Hold a small gearmotor down on a flat 3 mm acrylic deck so that it can neither lift nor slide along its shaft. The motor's section is 12 mm wide and 10 mm high. Measured back from the gearbox's front face, the gearbox is 9 mm long, with a 1 mm plate at each end; between these plates only a third one, from 5 to 5.8 mm, comes within 0.7 mm of their side edges. The motor's body continues to 24 mm. Two 2.2 mm holes in the deck lie 3.5 mm behind the front face, 9.25 mm to each side of the shaft. A wheel pushes up with 1.2 N, 20 mm in front of that face, and its drive twists the motor about the shaft with up to 20 mN m. The deck tolerates only light screw torque. Indoor use; 3,000 a year.

Taken about the motor's rear end, the wheel's push needs 1.2 x 44/18 = 3 N of hold-down at the bracket's middle. The twist, taken about the motor's lower edge, adds 20/6 = 3.3 N. Motor heights vary, so a rigid cap would be either loose or overstressed. I make the roof a spring.

The bracket is a 12 mm long saddle in ABS, moulded with draft so that it leaves a simple two-part tool. The roof is 1.2 mm thick, with a bead along its middle that alone touches the motor. The feet start 0.15 mm above the deck. Drawing them down bends the roof and gives between 16 N (hinged ends) and 63 N (fixed ends). I expect about 30 N, which leaves room for creep.

Four ribs drop between the gearbox's end plates with 0.1 mm of play and stop it sliding. Each ear has a 4.1 mm hexagonal pocket that keeps an M2 nut from turning, so the screw is driven from below with one tool.

CAD program (CadQuery, mm):

```python
"""Motor bracket. Its feet are on z = 0; x runs along the motor's shaft from the gearbox's front."""

import math
import cadquery as cq

M2_HOLE = 2.2
ROOT_R = 0.4  # inside corners of mouldings
MOTOR_W = 12
MOTOR_H = 10
GEARBOX_L = 9
GEAR_PLATE_T = 1
BRACKET_L = 12
BRACKET_WALL = 1.4
BRACKET_PLAY = 0.1  # beside the gearbox and its plates
BRACKET_GAP = 0.15  # under the feet; the screws draw it shut and bow the roof, a leaf spring that presses the motor with about 30 N
ROOF_T = 1.2
ROOF_BEAD = (1.5, 0.4)  # width and height of the bead along the roof's middle, which alone touches the motor
CHANNEL_R = 0.6  # from the roof to the legs
BRACKET_DRAFT = 3  # outside
CHANNEL_DRAFT = 1
BRACKET_EDGE = 1.8
BRACKET_SCREWS = 18.5  # apart
EAR_AT = 3.5  # behind the gearbox's front
EAR_D = 7
EAR_H = 5
NUT_POCKET_AF = 4.1
NUT_SEAT = 2.6  # above the feet
RIB_W = 1  # the ribs drop between the gearbox plates
RIB_H = 0.6
CHANNEL_H = MOTOR_H - BRACKET_GAP + ROOF_BEAD[1]


def spaced(middle, count, pitch):
    return [middle + (k - (count - 1) / 2) * pitch for k in range(count)]


inner = MOTOR_W / 2 + BRACKET_PLAY
height = CHANNEL_H + ROOF_T
foot = inner + BRACKET_WALL + math.tan(math.radians(BRACKET_DRAFT)) * CHANNEL_H
mouth = inner + math.tan(math.radians(CHANNEL_DRAFT)) * CHANNEL_H
screws = [(-EAR_AT, y) for y in spaced(0, 2, BRACKET_SCREWS)]

bracket = (
    cq.Workplane("XY")
    .center(-BRACKET_L / 2, 0)
    .rect(BRACKET_L, 2 * foot)
    .extrude(height, taper=BRACKET_DRAFT)
    .edges("|X and >Z")
    .fillet(BRACKET_EDGE)
)
ears = (
    cq.Workplane("XY")
    .center(-EAR_AT, 0)
    .slot2D(BRACKET_SCREWS + EAR_D, EAR_D, 90)
    .extrude(EAR_H, taper=BRACKET_DRAFT)
)
bracket = (
    bracket.union(ears)
    .edges("|X")
    .edges(cq.selectors.BoxSelector((-BRACKET_L, -foot, EAR_H - 0.01), (0, foot, EAR_H + 0.01)))
    .fillet(ROOT_R)
)

# takes the 12 x 10 mm section of an N20 gearmotor
channel = (
    cq.Workplane("YZ")
    .polyline([(-mouth, 0), (mouth, 0), (inner, CHANNEL_H), (-inner, CHANNEL_H)])
    .close()
    .extrude(-BRACKET_L)
    .edges("|X and >Z")
    .fillet(CHANNEL_R)
)
bead_w, bead_h = ROOF_BEAD
bead_root = bead_w / 2 + bead_h * math.sqrt(3)
bead = (
    cq.Workplane("YZ")
    .polyline([
        (-bead_root, CHANNEL_H),
        (-bead_w / 2, CHANNEL_H - bead_h),
        (bead_w / 2, CHANNEL_H - bead_h),
        (bead_root, CHANNEL_H),
    ])
    .close()
    .extrude(-BRACKET_L)
)
bracket = bracket.cut(channel.cut(bead))

ribs = GEARBOX_L - 2 * (GEAR_PLATE_T + BRACKET_PLAY) - RIB_W
rib_draft = 2 * math.tan(math.radians(CHANNEL_DRAFT)) * MOTOR_H / 4
rib = (
    cq.Workplane("XY", origin=(0, 0, CHANNEL_H))
    .rect(RIB_W, 2 * RIB_H)
    .workplane(offset=-MOTOR_H / 4)
    .rect(RIB_W - rib_draft, 2 * RIB_H - rib_draft)
    .loft(ruled=True)
)
for x in spaced(-GEARBOX_L / 2, 2, ribs):
    for y in spaced(0, 2, 2 * inner):
        bracket = bracket.union(rib.translate((x, y, 0)))

pocket_draft = 2 * math.tan(math.radians(CHANNEL_DRAFT / 2)) * height
pocket = (
    cq.Workplane("XY", origin=(0, 0, NUT_SEAT))
    .polygon(6, NUT_POCKET_AF / math.cos(math.pi / 6))
    .workplane(offset=height)
    .polygon(6, (NUT_POCKET_AF + pocket_draft) / math.cos(math.pi / 6))
    .loft(ruled=True)
)
for x, y in screws:
    bracket = bracket.cut(pocket.translate((x, y, 0)))
bracket = bracket.cut(cq.Workplane("XY").pushPoints(screws).circle(M2_HOLE / 2).extrude(height))

result = bracket
```
